An M6 cap screw with a 10 mm head, in the end of a shaft, has to hold the parts on that shaft axially. In three places per robot the shaft is 16 mm across and the clamped row stands 1 mm beyond its end. In a fourth it is 12 mm, and the clamped hub ends 1 mm beyond it at the floor of a 28 mm recess. Keys carry the torque, and the screw pulls with about 5 kN. Design the piece between head and row; 1,600 a year are required.

One washer should serve both shafts. The recess limits its outside to less than 28 mm, and the 16 mm bore sets how far it must reach. At 25 mm it has 1.5 mm of room all round in the recess and still overlaps the larger bore by 4.5 mm on each side.

The 1 mm gap at the shaft's end means the washer presses on the row and never on the shaft. It also means that the washer bends. Loaded at about 4.2 mm radius and carried at 8.5 mm, a 3 mm thick disc sees 5,000 x 4.3 / π / 27.6 = 250 MPa across its diameter. C45 bears that, but the screw's full preload would dish it, so the tightening torque must be limited to 0.2 x 5,000 x 0.006 = 6 N m, and the assembly drawing must say so.

The hole is 6.6 mm, the normal clearance for M6. It is turned in two set-ups, with chamfered edges.

The part in CadQuery (millimetres):

```python
"""Pinion washer."""

import cadquery as cq

outside = 25
inside = 6.6
thickness = 3
edge = 0.5

result = (
    cq.Workplane("XY")
    .circle(outside / 2)
    .circle(inside / 2)
    .extrude(thickness)
    .edges("%CIRCLE")
    .chamfer(edge)
)
```
